This wall closes one end of the drone's battery bay and helps to hang it from the frame. Ten a year.

Heights are from the underside of the bay's floor; sideways is from the middle. Front and back panels have their inner faces 236 mm apart. They bring M4 screws at heights of 25, 70, 180 and 360 mm, 12 mm in from the wall's outer face, and their backs cannot be reached once the bay is shut. The floor is 2 mm sheet and curves up into the panels with a 4 mm outer radius. The bay's top is at 385 mm. Just inside it lies a bar with M4 threads at 0 and 92 mm to each side, at 375 mm. This bar hangs from the frame and takes 600 N in a hard landing.

A 6 mm wire rope, which sways a little, passes 94 mm to the front at 231 mm. An 8 mm cable passes 25 mm to the back at 207 mm.

A flat sheet would have nothing to screw the panels to, so the wall is a channel: 2 mm 5052, laser-cut, with a 22 mm flange bent inward along each side. At ten a year this needs no tooling.

The flanges carry 5.4 mm holes for press-in M4 nuts, since nobody can hold a loose nut inside. The wall stands 4 mm above the floor's underside, clear of the curve in the floor sheet, and ends level with the bay's top.

Three 4.5 mm holes take the hanging bar's screws. At 600 N each bears on the sheet with 200 / (4 x 2) = 25 MPa.

The rope's hole is 26 mm, which leaves about 10 mm all round for sway. The cable's hole is 25 mm and takes a rubber grommet, so the cut edge cannot chafe it. The hole's centre is 3 mm below the cable's, which the grommet's 19 mm bore allows. Paint protects the sheet.

CAD program (build123d, mm):

```python
"""Battery end wall.

The outer face lies on x = 0, +x points into the bay and +y to the back.
z is the height above the ground: the underside of the bay's floor is z = 280.
"""

import math
from build123d import *

BEARINGS = [30 + 60 * k for k in range(6)]  # of the drone's six rotors in plan, in degrees
ROTOR_R = 1915  # drone's centre to each rotor
HALF_DIAGONAL = 1075  # rotor to the four corners of the frame round it
TOP_Z = 700
INNER_R = ROTOR_R - HALF_DIAGONAL
EYE_T = 6
FORK_H = 24
FORK_PIN = 30
STACK = 2.5 * EYE_T  # half the height of the five layers of parts at a corner of the frame
FORK_Z = TOP_Z - STACK - FORK_H / 2
CHORD_Z = TOP_Z + 4 * EYE_T
BLOCK = 36
DOME_TURN = 15
BEAM_Z = CHORD_Z - BLOCK
HANGER_DROP = 23
VENT_D = 16
SHEET, SHEET_R, FLANGE, FLANGE_SCREW = 2, 2, 22, 10
CASE_HALF = 118
CASE_TOP = BEAM_Z - HANGER_DROP
BAY_X = (-350, 155)
BAY_FLOOR = 280
BAY_SCREWS = (305, 350, 460, 640)
RACK_HALF = 80
RACK_FLOOR = 298
RACK_SCREWS = (350, 640)
RACK_Y = RACK_HALF - CASE_HALF  # the bay's front lies flush with that of the electronics rack beside it
STAY_HOLE = 26
M4_HOLE = 4.5
CLINCH_HOLE = 5.4
RAIL_H = 20
RAIL_SCREW_INSET = 26
BUS_Z = 618
BUS_GRID = (34, 50)
POWER_Z = 478
POWER_PITCH = 44
SIGNAL_AT = (25, 484)
FAN_LEAD_Z = 392
GROMMETS = {"Motor grommet": (VENT_D, 12, 21), "Grommet": (25, 19, 31), "Power grommet": (32, 26, 38)}  # hole in the panel, bore, flange
HOOK_Z = 300
YOKE_Z = (54, 90)
STAY_PIN = 60
STAY_Z = HOOK_Z + YOKE_Z[1] + FORK_H / 2
UP = Vector(0, 0, 1)


def polar(radius, angle, z=0):
    return Vector(radius * math.cos(math.radians(angle)), radius * math.sin(math.radians(angle)), z)


def grid(size, x=0):
    return [(x + a * size[0] / 2, b * size[1] / 2) for a in (-1, 1) for b in (-1, 1)]


def stay_point(k, radius):
    """On the wire rope toward rotor k; here x runs along the bay from the drone's centre."""
    rise = (FORK_Z - STAY_Z) * (radius - STAY_PIN) / (INNER_R - FORK_PIN - STAY_PIN)
    return polar(radius, BEARINGS[k] - DOME_TURN, STAY_Z + rise)


def stay_hole(k, x):
    """Where that rope passes an end wall of the battery bay, and its hole's diameter."""
    point = stay_point(k, x / math.cos(math.radians(BEARINGS[k] - DOME_TURN)))
    return point.Y, point.Z, STAY_HOLE


def rail_screws(half):
    return [(n * (half - RAIL_SCREW_INSET), CASE_TOP - RAIL_H / 2) for n in (-1, 0, 1)]


def power_ways(y, z):
    return [("Power grommet", y + side * POWER_PITCH / 2, z) for side in (-1, 1)]


BUS_HOLES = [(y, BUS_Z + z) for z, y in grid(BUS_GRID)]
BAY_WALL_FOOT = BAY_FLOOR + SHEET + SHEET_R
WALLS = {
    "Battery end wall": (CASE_HALF, BAY_WALL_FOOT, BAY_SCREWS, [stay_hole(3, BAY_X[0])], [("Grommet", *SIGNAL_AT)], 1),
    "Switch end wall": (CASE_HALF, BAY_WALL_FOOT, BAY_SCREWS, [stay_hole(0, BAY_X[1])], [("Grommet", *SIGNAL_AT), *power_ways(RACK_Y, POWER_Z)], -1),
    "Rack inlet wall": (RACK_HALF, RACK_FLOOR, RACK_SCREWS, [], [("Grommet", 0, FAN_LEAD_Z), *power_ways(0, BUS_Z)], -1),
    "Rack end wall": (RACK_HALF, RACK_FLOOR, RACK_SCREWS, [(y, z, M4_HOLE) for y, z in BUS_HOLES], [], 1),
}


def channel(half, legs):
    """The section of a bent channel: its back lies on x, its legs rise along y."""
    with BuildSketch() as section:
        for inset, mode in ((0, Mode.ADD), (SHEET, Mode.SUBTRACT)):
            with Locations((0, inset)):
                RectangleRounded(2 * (half - inset), 2 * max(legs), SHEET_R + SHEET - inset, align=(Align.CENTER, Align.MIN), mode=mode)
        for side, leg in zip((Align.MAX, Align.MIN), legs):
            with Locations((0, leg)):
                Rectangle(2 * half, 2 * max(legs), align=(side, Align.MIN), mode=Mode.SUBTRACT)
    return section.sketch


def web_holes(name):
    half, _, _, holes, grommets, _ = WALLS[name]
    return [*holes, *((y, z, GROMMETS[piece][0]) for piece, y, z in grommets), *((y, z, M4_HOLE) for y, z in rail_screws(half))]


name = "Battery end wall"

half, foot, screws, _, _, way = WALLS[name]
with BuildPart() as wall:
    with BuildSketch(Plane((0, 0, foot), x_dir=(0, -way, 0), z_dir=UP)):
        add(channel(half, (FLANGE, FLANGE)))
    extrude(amount=CASE_TOP - foot)
    with BuildSketch(Plane.YZ):
        for y, z, d in web_holes(name):
            with Locations((y, z)):
                Circle(d / 2)
    extrude(amount=SHEET, both=True, mode=Mode.SUBTRACT)
    with BuildSketch(Plane.XZ):
        with Locations(*[(way * (FLANGE - FLANGE_SCREW), z) for z in screws]):
            Circle(CLINCH_HOLE / 2)
    extrude(amount=half, both=True, mode=Mode.SUBTRACT)

result = wall.part
```
